Five motor leads have to pass a spinning rotor without touching it. Take the axis as datum, X toward the leads, depths from the housing's front face.

Three leads of Ø1.5 at 3.5 mm pitch about Y = 0, and two of Ø0.6 at Y = −8.5 and −9.5, come outward over a flat in the housing at depth 6.5. They turn rearward at 45.7 mm radius; the thick ones need a bend of R4.5 or more. The rotor is Ø87.5, from 11.3 to 25.7. The stator inside it is Ø81, and is in place before this part goes in from behind.

The housing pocket is 10 mm wide on a radius of 41.5, its end centres at ±15°, and its outer wall is at Ø93. Two M2.5 screws stand at 43.2 mm radius, ±17°. The leads must be gripped there, so that unplugging does not pull on the winding. Behind 26.3 a plate has a 21 mm wide window for the leads, and should find its angle on this part. It gets warm beside the motor. 1,500 a year.

Clamp, bend and shield are one moulding in PA6, which insulates and is tough in thin walls. The foot lies on the flat between two ears 2.3 mm thick, which have the screw holes. Its grooves are 15 % lower than the leads, 1.28 and 0.51 mm, so the screws squeeze each lead. The thin ones are held over the foot's whole 2.3 mm. The thick ones get the full squeeze over less than 1 mm, because their groove then opens into the saddle. Whether that holds them against the pull of unplugging is open, and needs a pull test on a sample foot before the mould is cut.

From the foot a rounded saddle of 3.75 mm radius guides the thick leads round the rotor's front edge. Their centre line is drawn at R4.6, and comes to R4.5 where a lead lies on the saddle. A shield 0.6 mm thick follows, with its inside at Ø88.5: 0.5 mm from the rotor, and as thin as I dare, since leads and shield share the space to Ø93. Six ribs of 0.9 mm stiffen it, part the thick leads and rest against the housing wall.

The shield is 20.5 mm wide and runs back to 29.5, so its end enters the plate's window with 0.25 mm on each side and sets the plate's angle. The mould opens between the ribbed and the smooth side; a slide forms the screw holes.

The model, in CadQuery:

```python
"""Lead retainer. Its foot clamps the leads, its saddle and shield keep them off the rotor, and its end clocks the rear plate."""

import math
import cadquery as cq

BODY_D = 96
BODY_Z = 31
EDGE = 0.3  # broken edges and lead-ins
CLEAR = {2: 2.4, 2.5: 2.9, 3: 3.4}
GLUE_LINE = 0.03
SCALLOP_D = 93  # the outer wall of the housing's pocket
POCKET_W, LOBE_ANGLE = 10, 7.5
NOTCHES = 8
NOTCH_STEP = 360 / NOTCHES
PLATE_FLOOR_Z = 30.5
LEAD_WAY_W = 21
PHASE_D, PHASE_PITCH, SENSOR_D, SENSOR_PITCH, LEAD_R = 1.5, 3.5, 0.6, 1, 45.7
PHASE_BEND = 3 * PHASE_D + 0.1
LAND_Z, GRIP = 6.5, 0.15  # the lead retainer clamps them on a land in the housing, and squeezes them by this share
LEAD_Z = LAND_Z + PHASE_D / 2
GUARD_BORE, GUARD_SKIN, GUARD_RIB = 88.5, 0.6, 0.9
FOOT_BORE, FOOT_D, FOOT_Z, EAR_D, EAR_T = 81.4, 86, 9.3, 92.6, 2.3
FOOT_SCREW_R = 43.2
FOOT_SCREW_ANGLES = (-17, 17)
MOULD_FILLET = 0.3
SENSOR_AT = (32.3, -9)


def spokes(r, angles):
    """Places at radius r."""
    return [(r * math.cos(math.radians(angle)), r * math.sin(math.radians(angle))) for angle in angles]


def arc_slot(plane, r, start, end, width=POCKET_W):
    outer_start, outer_mid, outer_end = spokes(r + width / 2, (start, (start + end) / 2, end))
    inner_start, inner_mid, inner_end = spokes(r - width / 2, (start, (start + end) / 2, end))
    return (
        plane.moveTo(*outer_start)
        .threePointArc(outer_mid, outer_end)
        .tangentArcPoint(inner_end, relative=False)
        .threePointArc(inner_mid, inner_start)
        .tangentArcPoint(outer_start, relative=False)
        .close()
    )


SCALLOP_R = (SCALLOP_D - POCKET_W) / 2
GUARD_W, GUARD_END_Z = LEAD_WAY_W - 0.5, PLATE_FLOOR_Z - 1
GUARD_RIB_Y = [side * k * PHASE_PITCH for side in (-1, 1) for k in (0.5, 1.5, 2.1)]
SADDLE = cq.Vector(LEAD_R - PHASE_BEND, LEAD_Z + PHASE_BEND)  # the centre of the thick leads' bend round the rotor's front edge
SADDLE_R = GUARD_BORE / 2 - SADDLE.x


def bend(r, angle):
    """A point of the saddle's section, as (radius, depth)."""
    return SADDLE.x + r * math.cos(math.radians(angle)), SADDLE.y + r * math.sin(math.radians(angle))


def guard_inside():
    """The lead retainer's face toward stator and rotor, as (radius, depth) edges from its foot to its end."""
    return (
        cq.Workplane("XZ")
        .moveTo(FOOT_BORE / 2, LAND_Z)
        .lineTo(FOOT_BORE / 2, FOOT_Z)
        .lineTo(*bend(SADDLE_R, -45))
        .threePointArc(bend(SADDLE_R, -22.5), bend(SADDLE_R, 0))
        .lineTo(GUARD_BORE / 2, GUARD_END_Z)
    )


outer = SADDLE_R + GUARD_SKIN
heel = math.degrees(math.acos((FOOT_D / 2 - SADDLE.x) / outer))
guard = (
    guard_inside()
    .lineTo(GUARD_BORE / 2 + GUARD_SKIN, GUARD_END_Z)
    .lineTo(*bend(outer, 0))
    .threePointArc(bend(outer, -heel / 2), bend(outer, -heel))
    .lineTo(FOOT_D / 2, LAND_Z)
    .close()
    .revolve(360, (0, 0, 0), (0, 1, 0))
)

rib_plane = cq.Workplane("XY", origin=(0, 0, SADDLE.y))
rib_z = GUARD_END_Z - SADDLE.y
ribs = (
    rib_plane.circle(GUARD_BORE / 2 + GUARD_SKIN)
    .extrude(rib_z)
    .union(rib_plane.pushPoints([(BODY_D / 2, y) for y in GUARD_RIB_Y]).rect(BODY_D, GUARD_RIB).extrude(rib_z))
    .edges("|Z")
    .filter(lambda e: 1 < e.Center().x < BODY_D / 2 and abs(e.Center().y) > GUARD_RIB)
    .fillet(MOULD_FILLET)
    .intersect(rib_plane.circle(SCALLOP_D / 2 - GLUE_LINE).extrude(rib_z))
    .cut(rib_plane.circle(GUARD_BORE / 2).extrude(rib_z))
)
guard = guard.union(ribs).intersect(
    cq.Workplane("XY").box(BODY_D, GUARD_W, BODY_Z, centered=(False, True, False))
)

land = cq.Workplane("XY", origin=(0, 0, LAND_Z))
ears = (
    arc_slot(land, SCALLOP_R, LOBE_ANGLE - NOTCH_STEP / 2, NOTCH_STEP / 2 - LOBE_ANGLE, EAR_D - 2 * SCALLOP_R)
    .extrude(EAR_T)
    .cut(land.circle(FOOT_BORE / 2).extrude(EAR_T))
    .cut(land.box(BODY_D, GUARD_W, EAR_T, centered=(False, True, False)))
    .cut(land.pushPoints(spokes(FOOT_SCREW_R, FOOT_SCREW_ANGLES)).circle(CLEAR[2.5] / 2).extrude(EAR_T))
)
guard = guard.union(ears)

# grooves, lower than their leads; the phase leads' opens out into the saddle
nose = LAND_Z + (1 - GRIP) * PHASE_D
heel_at = bend(outer, -heel)
phase_groove = (
    cq.Workplane("XZ")
    .polyline([(0, 0), (BODY_D / 2, 0), (BODY_D / 2, heel_at[1]), heel_at, (SADDLE.x + EDGE, nose), (0, nose)])
    .close()
    .extrude(PHASE_PITCH + PHASE_D * (1 - GRIP), both=True)
)
sensor_groove = cq.Workplane("XY", origin=(0, SENSOR_AT[1], LAND_Z)).box(
    BODY_D, 2 * SENSOR_PITCH, (1 - GRIP) * SENSOR_D, centered=(False, True, False)
)

result = guard.cut(phase_groove).cut(sensor_groove)
```
